A soft silicone hand needs something inside its little finger that gives it shape and swings with the other fingers, without gripping. It is fixed in a hole drilled to suit across a steel shaft 6 mm thick. From the shaft's axis, with the first figure toward the palm and the second toward the fingertips, the finger's hollow runs through (9, 19), (23, 26), (35, 29) and (42, 30) mm, and is about 5, 4, 3 and 2 mm in radius there. A 1 kg bag may hang from the finger, and knocks must bend it only for a moment. The hand is worn daily and sweat may reach the inside. One goes into each of 150 hands a year.

A single bent wire does the whole job: it fills little of the hollow, springs back and needs no joint. Stainless 301 spring wire resists sweat and is formed cold on simple pins, with no tool to pay for.

The wire is 2.5 mm thick. With 10 N at its end, 44 mm from where it leaves the shaft, it sees 10 × 44 / 1.53 = 287 MPa, which hard spring wire takes without a set. Its hole leaves 1.7 mm of the shaft on each side.

It starts straight, 3 mm behind the shaft's axis, so the full 6 mm of the hole hold the adhesive. The first bend begins just as the wire leaves the shaft. All three bends have a 12 mm radius, nearly five times the wire's thickness, and follow the hollow's middle line. The wire stops at (35, 29) mm, so the fingertip stays soft. This end is rounded to a radius of 1 mm: cut square, its sharp edge would work through the silicone from inside.

The model, in CadQuery:

```python
"""Little finger. The shaft's axis stands at FINGER_AT, along z; x points to the palm and y, which is z in FINGERS, to the fingertips."""

import cadquery as cq

FINGERS = [[(-4, -30, 83, 7.8), (10, -30, 90, 6.5), (22, -30, 93, 5.8), (29, -30, 94, 4.6)],  # little finger to index finger: x, y, z, radius at each joint
           [(-4, -11, 89, 8.5), (16, -11, 98, 7.3), (31, -11, 102, 6.8), (39, -11, 103, 5.4)],
           [(-3, 8, 95, 8.8), (19, 8, 105.5, 8), (36, 8, 110, 7.6), (45.5, 8, 111.5, 6)],
           [(3, 26, 94, 9.6), (24, 26, 105, 8.2), (39, 26, 109.5, 7.2), (48, 26, 111.5, 5.8)]]
FINGER_AT = (-13, 64)
FINGER_WIRE = 2.5
FINGER_LIFT = 0.2


def finger_line(k):
    return [FINGER_AT, (FINGER_AT[0], FINGERS[k][0][2] - 12), *[(x, z + FINGER_LIFT) for x, _, z, _ in FINGERS[k][:3]]]


WIRE_BEND = 12
WIRE_ROUND = 1  # of the free end's edge, which would cut the silicone


def wire_line(k):
    return [(FINGER_AT[0], FINGER_AT[1] - 3), *finger_line(k)[1:]]


k = 0

path = cq.Wire.makePolygon([cq.Vector(x, y, 0) for x, y in wire_line(k)]).fillet(WIRE_BEND)

wire = (
    cq.Workplane("XZ", origin=(*wire_line(k)[0], 0))
    .circle(FINGER_WIRE / 2)
    .sweep(cq.Workplane(obj=path))
    .faces(">X")
    .edges()
    .fillet(WIRE_ROUND)
)

result = wire
```
